The rounded shoulder of a grab shell rubs on concrete and stone whenever the grab is pushed into a pile. We want a sacrificial piece across it that a workshop can renew.

The shoulder is a 6 mm slotted skin with an outer radius of 172 mm. Two rows of sifting slots cross it, with a plain band 63 mm wide between them, measured round the outer face. The slots must stay open. Side plates bound the skin, 456 mm apart inside, and their rims stand 8 mm above it. A lengthwise joint in the middle of the skin is dressed flush. Two per grab, 300 a year.

Abrasion is the only real load, so the strip is 450 HB wear steel. It is laser cut as a plain rectangle and pressed in a curved tool to sit on the 172 mm radius. At 55 mm round the curve it is too short for plate rolls.

It measures 55 mm round its inner face. That leaves 4 mm to the slots on either side for a small weld bead, and no slot is covered. It is 454 mm long and runs from side plate to side plate with 1 mm of play at each end, so it also protects the joint in the middle. At the full 456 mm it would have no play there, and a welded shell that comes out slightly narrow would not take it.

At 6 mm thick it doubles the steel on the shoulder but stays 2 mm below the rims. On a flat surface the thicker side plates touch first. A plain strip has no holes for stones to catch in, but its two long edges stand 6 mm above the skin and only the weld beads ease them. It can be ground off and replaced.

The model, in CadQuery:

```python
"""Wear strip, drawn in its place on the shell. The origin is the shell's pivot: x outward, y up, z across the shell from its middle. SHOULDER is the centre of the 172 radius."""

from math import cos, degrees, radians, sin
import cadquery as cq

PLATE = 12
SKIN = 6
SHELL_HALF = 240
SHOULDER = (239, -152)
SKIN_R = 172
BACK_ANGLE = 81  # where the shoulder's arc starts
STRIP_FROM, STRIP_TO = 64, 118
STRIP_PLAY = 1  # at each end, to drop in between the welded side plates


def polar(r, angle, about=(0, 0)):
    return about[0] + r * cos(radians(angle)), about[1] + r * sin(radians(angle))


NEUTRAL_R = SKIN_R - SKIN / 2


def skin(along, above=0):
    """A point of the shell: along the skin from the start of its arc, and above its outer face."""
    angle = BACK_ANGLE - degrees(along / NEUTRAL_R)
    return polar(SKIN_R + above, angle, SHOULDER)


INSIDE_W = 2 * (SHELL_HALF - PLATE)
STRIP_MID = (STRIP_FROM + STRIP_TO) / 2

strip = (
    cq.Workplane("XY")
    .moveTo(*skin(STRIP_FROM))
    .threePointArc(skin(STRIP_MID), skin(STRIP_TO))
    .lineTo(*skin(STRIP_TO, SKIN))
    .threePointArc(skin(STRIP_MID, SKIN), skin(STRIP_FROM, SKIN))
    .close()
    .extrude(INSIDE_W / 2 - STRIP_PLAY, both=True)
)

result = strip
```
